- This conductor takes battery plus from an alternator contact to a regulator circuit and to a suppression capacitor. It lies flat inside an injection-moulded plastic plate.
- Positions are x, y in mm from the shaft axis.
- Alternator contact: a flat ring, 9 mm inside and 14 mm outside, centred at (-47.6, -12.4), pressed on from below.
- An earthed M5 screw passes through that centre in a plastic sleeve, 6.3 mm inside and 8.4 mm outside. The conductor must not touch the screw.
- The plate ends in a flat edge 5.8 mm from the same centre, on the -y side, turned by 12°.
- Circuit: a copper foot 2.5 mm wide is soldered on top at (-38.2, 10.8), lying at 60° to x.
- Capacitor: a 0.8 mm lead is soldered on top, running from (-57.1, 2.9) to (-58.2, -2.0).
- 8 A continuous at 14 V, in salt-laden air.
- It must keep its place while the melt flows.
- 200,000 a year.

Three joints in one plane call for a flat blank, stamped from 0.6 mm DC01 steel strip in one stroke and tinned for solder and salt. The narrowest current path, at a bend in the arm to the circuit's foot, is 2.8 mm wide: 8 A over 1.68 mm² is 4.8 A/mm², low enough for steel over this short run.

The contact end is a ring 15.2 mm across, so it covers the whole 14 mm contact on its round side. Its hole is 7.8 mm. That leaves 0.75 mm of plastic to the screw's bore and lets the 8.4 mm sleeve overlap the edge. A flat 5.1 mm from the centre keeps 0.7 mm of plastic between the steel and the plate's edge.

One arm runs to the circuit's foot, and a broad leg on the other side passes under about 4 mm of the capacitor's lead. Two 1 mm holes in the ring, 11.4 mm apart, take pins in the mould, so the melt can neither shift nor turn the piece in its plane. The mould must also grip the arm at (-40.5, -0.8) and (-38.9, 9.6) and the leg at (-58.1, -1.0), from above and below, or the melt bends them out of that plane. Corners are rounded to 0.5 mm.

The part in CadQuery (millimetres):

```python
"""Plus track."""

from math import cos, radians, sin, sqrt
import cadquery as cq

PARTING = 17.5
PLUS_PINS = [(-53.2, -13.7), (-42.1, -10.9)]
PIN_NOSE = 1
PLUS_LOBE = (-47.6, -12.4)
LOBE_ANGLE = 12
BAY_ANGLE = 60
BOARD_AT = (3.1, 30.4)
LINKS = {"plus": (-1, 8.1)}  # the board's end, and the place across it
STRIP = 0.6
TRACK_R = 0.5
CONTACT_IN = 3.9
CONTACT_OUT = 7.6
CONTACT_FLAT = 5.1
TONGUE_W, TONGUE_TIP = 3.2, 11.3  # the end that carries a link, from the board's middle
PLUS_LEG = [(-52.5, -11), (-49.5, -7), (-55, 1.2), (-60, 2.4), (-61, -2.3), (-57.5, -6.5)]  # to the capacitor
PLUS_ARM = [(-39.6, 5.2), (-38.6, -1), (-42.4, -7.6), (-45.6, -5.8), (-42.4, -0.2), (-42.4, 6.8)]  # from the tongue


def turn(angle, u, v):
    a = radians(angle)
    return u * cos(a) - v * sin(a), u * sin(a) + v * cos(a)


def level(z):
    return cq.Workplane("XY", origin=(0, 0, z))


def on_tongue(name, x, side=0):
    """A point on the strip that carries a link, x from the board's middle."""
    end, y = LINKS[name]
    return turn(BAY_ANGLE, BOARD_AT[0] + end * x, BOARD_AT[1] + y + side * TONGUE_W / 2)


def tongue(name):
    return [on_tongue(name, TONGUE_TIP, side) for side in (1, -1)]


def lobe_contact(centre):
    """The round end of a track, with a flat on one side."""
    half_flat = sqrt(CONTACT_OUT**2 - CONTACT_FLAT**2)
    return (
        cq.Workplane("XY", origin=(*centre, PARTING))
        .transformed(rotate=(0, 0, LOBE_ANGLE))
        .moveTo(-half_flat, -CONTACT_FLAT)
        .threePointArc((0, CONTACT_OUT), (half_flat, -CONTACT_FLAT))
        .close()
        .extrude(STRIP)
    )


def make_plus_track():
    """A track that ends in a ring, bare under a lobe and clear of its screw."""
    arm = level(PARTING).polyline(tongue("plus") + PLUS_ARM).close().extrude(STRIP)
    leg = level(PARTING).polyline(PLUS_LEG).close().extrude(STRIP)
    return (
        lobe_contact(PLUS_LOBE)
        .union(arm)
        .union(leg)
        .edges("|Z")
        .fillet(TRACK_R)
        .faces(">Z")
        .workplane(origin=(0, 0, 0))
        .pushPoints([PLUS_LOBE])
        .hole(2 * CONTACT_IN)
        .pushPoints(PLUS_PINS)
        .hole(PIN_NOSE)
    )


result = make_plus_track()
```
